The rotating cap of a drone's propeller motor is open at the top. Cooling air should leave through the vents in its rim and not through that opening, so it needs closing.
- The cap is 138 mm across. Its rim, 4 mm wide with 18 vents of 14 x 4 mm, and its central boss, 66 mm across, end at one level.
- A shaft head, 24 mm in diameter, stands 4 mm above that level. It must also centre the propeller hub, which sits on top of this part.
- Four M6 screws at (±12, ±22) mm pass through hub and part into the cap.
- Up to 2,140 rpm and 54 N m through the clamped joint.
- Rain and spray from above. 2,000 a year.

A flat disc closes the cap and turns the rim's slots into closed ducts. It is cut by laser from 5052-H32 sheet, which stands up to spray, and needs no bending.

It lies in the clamped joint under the propeller, so it must be flat and even; sheet is both. At 1.5 mm it leaves 2.5 mm of the shaft's head to centre the hub. A 3 mm disc would leave only 1 mm.

The disc is 146 mm across and overhangs the rim by 4 mm, so water that runs off its edge drips outside the vents. The middle hole is 24.4 mm, clear of the shaft's head, and the four screw holes are 6.6 mm. All of them are symmetrical about the axis, which keeps the disc in balance.

CAD program (CadQuery, mm):

```python
"""Cooling cover."""

import cadquery as cq

CLEAR = {3: 3.4, 4: 4.5, 5: 5.5, 6: 6.6, 8: 9, 12: 12.5}
COVER_D = 146
COVER_T = 1.5
SHAFT_HEAD_D = 24
PROP_SCREWS = [(x, y) for x in (12, -12) for y in (22, -22)]


def make_cooling_cover():
    return (
        cq.Workplane("XY")
        .circle(COVER_D / 2)
        .circle((SHAFT_HEAD_D + 0.4) / 2)
        .extrude(COVER_T)
        .faces(">Z")
        .workplane(origin=(0, 0, COVER_T))
        .pushPoints(PROP_SCREWS)
        .hole(CLEAR[6])
    )


result = make_cooling_cover()
```
